The right-hand lift column of a clinic machine needs an outer skin round its front, outer side and rear. The inner side is closed separately.

Heights are from the floor, depths outward from the skin's inner edges. The column is 480 from front to rear and 210 deep. Its steel frame stands 4 inside those faces and carries 3 mm foam tape. M4 nuts wait 20 from the inner edges, front and rear: eight each, at 167 pitch, centred at 708. A 6 mm top plate with outer corners of R50 closes the skin at 1,344 and is welded to it. The skin must reach down past the base to hide the feet, but not touch the floor.

Two 20 mm handle pegs pass through the front, 100 deep, at 1,165 and 711. A pull forward and any tilting go to the frame, but the skin must hold them sideways and up and down, against 500 N. One fitter must be able to take it off. 30 a year.

The handle loads the skin only in its own plane: 500 N from a 20 mm peg on 2 mm sheet is 12.5 MPa, so a light shell will do. I use 2 mm aluminium 5052, cut by laser as one blank with every hole in it. At about 6 kg, or 9 with top plate and handle, one fitter can lift it.

The two outer corners are rolled to an inside radius of 48, which makes 50 outside and matches the top plate. Rolling needs no special tool, which suits 30 a year.

The U is 1,334 high, from 10 above the floor to the top plate. Its inner faces stand 2 clear of the frame, so the 3 mm foam is squeezed by a third and the skin doesn't rattle.

Sixteen 4.5 holes take the M4 screws through front and rear. That leaves the broad outer side plain. The peg holes are 21, half a millimetre clear all round.

The part in CadQuery (millimetres):

```python
"""Near cover: for the right-hand column, seen from the front.

x runs outward from the machine's middle, so the skin's inner edges lie at x = 425; y runs to the rear from the front face, z up from the floor.
"""

import math
import cadquery as cq

CLEAR = {3: 3.4, 4: 4.5, 5: 5.5, 6: 6.6, 8: 9, 10: 11, 12: 13.5}
HALF, FLOOR_GAP = 425, 10
RAIL_H = 75
BASE_TOP = FLOOR_GAP + RAIL_H
COL_W = 210
COL_L = 480
COL_TOP = 1350
COL_R = 50
SKIN_T = 2
CAP_T = 6
COL_OUT = HALF + COL_W
FOOT_T = 6
HEAD_Z = 1325
FOOT_TOP = BASE_TOP + FOOT_T
POST_MID = (HEAD_Z + FOOT_TOP) / 2
COVER_SCREW_X, COVER_SCREWS = 445, [167 * (k - 3.5) for k in range(8)]
HANDLE_X = 525
HANDLE_OUT = 160
HANDLE_TOP = 1165
HANDLE_KNEE = 845
HANDLE_SLANT = 40
HANDLE_LOW = HANDLE_KNEE - HANDLE_OUT * math.tan(math.radians(HANDLE_SLANT))
PEG_ZS = (HANDLE_TOP, HANDLE_LOW)
PEG_D = 20

inner_r = COL_R - SKIN_T

cover = (
    cq.Workplane("XY", origin=(0, 0, FLOOR_GAP))
    .moveTo(HALF, 0)
    .lineTo(COL_OUT - COL_R, 0)
    .tangentArcPoint((COL_R, COL_R))
    .lineTo(COL_OUT, COL_L - COL_R)
    .tangentArcPoint((-COL_R, COL_R))
    .lineTo(HALF, COL_L)
    .lineTo(HALF, COL_L - SKIN_T)
    .lineTo(COL_OUT - COL_R, COL_L - SKIN_T)
    .tangentArcPoint((inner_r, -inner_r))
    .lineTo(COL_OUT - SKIN_T, COL_R)
    .tangentArcPoint((-inner_r, -inner_r))
    .lineTo(HALF, SKIN_T)
    .close()
    .extrude(COL_TOP - CAP_T - FLOOR_GAP)
)

screw_holes = (
    cq.Workplane("XZ")
    .pushPoints([(COVER_SCREW_X, POST_MID + z) for z in COVER_SCREWS])
    .circle(CLEAR[4] / 2)
    .extrude(-COL_L)
)
peg_holes = (
    cq.Workplane("XZ")
    .pushPoints([(HANDLE_X, z) for z in PEG_ZS])
    .circle((PEG_D + 1) / 2)
    .extrude(-SKIN_T)
)

result = cover.cut(screw_holes).cut(peg_holes)
```
